The gear turns the propeller shaft of a toy quadcopter. Datum: shaft axis at the upper bearing's top face, z up, in mm.

- Nylon pinion: 11 teeth, module 0.3, 20°, profile shift +0.3, on an axis 6.75 away. Its teeth span z -0.2 to 2.6, and it is pushed into mesh from below.
- Shaft: journal 1.46 up to z 0, then a 45° shoulder down to 1.24. A knurl 1.32 over its crests runs from z 0.3 to 2.6.
- The propeller's hub begins at z 2.7.
- Surrounding cup: radius 5.9.
- Torque 2.5 mN m at most, speed 12,500 rpm. It must not slip on the shaft.
- Tolerate centres 0.1 off either way.
- 800,000 a year.

The centre distance fixes the tooth count: 2 x 6.75 / 0.3 - 11 = 34. A shift of -0.3 matches the pinion and brings the tips to radius 5.31 mm, just short of the 5.32 mm at which they would foul its roots. The contact ratio is 1.47, and the teeth are thinned for 0.1 mm of backlash.

Load is small, 2.5 mN m / 5.1 mm = 0.5 N at the teeth, so wear decides the material. Moulded acetal runs well against nylon. The face is 1.7 mm wide and stays within the pinion's length. A bevel on the teeth's lower edge, 0.5 mm deep and 0.25 mm high, lets the pinion slide in.

The underside is cored to leave a 1 mm web, which keeps the wall even between rim and hub. The 3.6 mm hub runs from the bearing to the propeller. Its 1.23 mm bore is 0.09 mm tight on the knurl, and the flared mouth stops on the shaft's shoulder, which sets the gear's height.

The model, in build123d:

```python
"""Spur gear. The shaft's axis is z; the upper bearing's top face, z 0 in the brief, lies at z 27.6 here (GEAR_FOOT)."""

from functools import cache
from math import acos, cos, degrees, pi, radians, sin, tan
from build123d import *

WALL = 1.0
ROOT_R = 0.3
MODULE = 0.3
GEAR_TEETH = 34
PRESSURE_ANGLE = 20
SHIFT, BACKLASH = 0.3, 0.1
DEDENDUM = 1.4  # in modules. The contact ratio is 1.47, and 1.16 with the centres 0.1 too far apart
TOOTH_LEAD_IN = 0.5
GEAR_Z, GEAR_W, GEAR_HUB_D, GEAR_WEB_D = 27.9, 1.7, 3.6, 7.4
CUP_FLOOR = 27.2
BUSH_FLANGE_T = 0.4
SHAFT_D = 1.46
KNURL_D = 1.32
GEAR_FOOT = CUP_FLOOR + BUSH_FLANGE_T
GRIP = 0.09
HUB_Z = 30.3


def level(z):
    return Plane.XY.offset(z)


def polar(r, angle, centre=(0, 0)):
    return centre[0] + r * cos(radians(angle)), centre[1] + r * sin(radians(angle))


def pin(d, start, end, draft=0.0, at=(0, 0)):
    """A boss or core pin of diameter d at its start."""
    tip = d / 2 - abs(end - start) * tan(radians(draft))
    with BuildPart() as round_:
        with BuildSketch(Plane.XZ) as half:
            Polygon((0, start), (d / 2, start), (tip, end), (0, end), align=None)
        revolve(half.sketch, Axis.Z)
    return round_.part.moved(Location(at))


def boss(d, start, end, draft, at=(0, 0)):
    """A drafted boss with a fillet where it leaves its wall."""
    way, r = (1 if end > start else -1), d / 2
    tip = r - abs(end - start) * tan(radians(draft))
    with BuildPart() as round_:
        with BuildSketch(Plane.XZ) as half:
            with BuildLine():
                Polyline((r, start + way * ROOT_R), (tip, end), (0, end), (0, start), (r + ROOT_R, start))
                RadiusArc((r + ROOT_R, start), (r, start + way * ROOT_R), way * ROOT_R)
            make_face()
        revolve(half.sketch, Axis.Z)
    return round_.part.moved(Location(at))


def turned(*points):
    """A polygon of (radius, height) revolved about z."""
    with BuildPart() as round_:
        with BuildSketch(Plane.XZ) as half:
            Polygon(*points, align=None)
        revolve(half.sketch, Axis.Z)
    return round_.part


def teeth(count, shift, backlash, turn):
    """Outline of an involute spur gear with a tooth at the angle turn."""
    pitch, pressure = MODULE * count / 2, radians(PRESSURE_ANGLE)
    base, tip, root = pitch * cos(pressure), pitch + MODULE * (1 + shift), pitch - MODULE * (DEDENDUM - shift)
    involute = lambda a: tan(a) - a
    thick = MODULE * (pi / 2 + 2 * shift * tan(pressure)) - backlash
    half = lambda r: degrees(thick / (2 * pitch) + involute(pressure) - involute(acos(min(base / r, 1))))
    low, step = max(base, root), 360 / count
    with BuildSketch() as plan:
        with BuildLine():
            for k in range(count):
                at = turn + k * step
                for s in (1, -1):
                    ThreePointArc(*[polar(r, at + s * half(r)) for r in (low, (low + tip) / 2, tip)])
                    if low > root:
                        Line(polar(root, at + s * half(low)), polar(low, at + s * half(low)))
                ThreePointArc(*[polar(tip, at + s * half(tip)) for s in (-1, 0, 1)])
                ThreePointArc(polar(root, at + half(low)), polar(root, at + step / 2), polar(root, at + step - half(low)))
        make_face()
    return plan.face()


@cache
def make_gear():
    bore, tip = (KNURL_D - GRIP) / 2, MODULE * (GEAR_TEETH / 2 + 1 - SHIFT)
    with BuildPart() as gear:
        with BuildSketch(level(GEAR_Z)):
            add(teeth(GEAR_TEETH, -SHIFT, BACKLASH, 180 / GEAR_TEETH))
        extrude(amount=GEAR_W)
        add(turned((tip - TOOTH_LEAD_IN, GEAR_Z), (tip + TOOTH_LEAD_IN, GEAR_Z), (tip + TOOTH_LEAD_IN, GEAR_Z + TOOTH_LEAD_IN)), mode=Mode.SUBTRACT)
        web = pin(GEAR_WEB_D, GEAR_Z, GEAR_Z + GEAR_W - WALL, 3)  # cored web
        add(web.fillet(ROOT_R, web.edges().sort_by(Axis.Z)[-1:]), mode=Mode.SUBTRACT)
        add([boss(GEAR_HUB_D, GEAR_Z + GEAR_W - WALL, GEAR_FOOT, 0), boss(GEAR_HUB_D, GEAR_Z + GEAR_W, HUB_Z, 0)])
        # the bore's lead-in stops on the shaft's shoulder
        add(turned((0, GEAR_FOOT), (SHAFT_D / 2, GEAR_FOOT), (bore, GEAR_FOOT + SHAFT_D / 2 - bore), (bore, HUB_Z), (0, HUB_Z)), mode=Mode.SUBTRACT)
    return gear.part


result = make_gear()
```
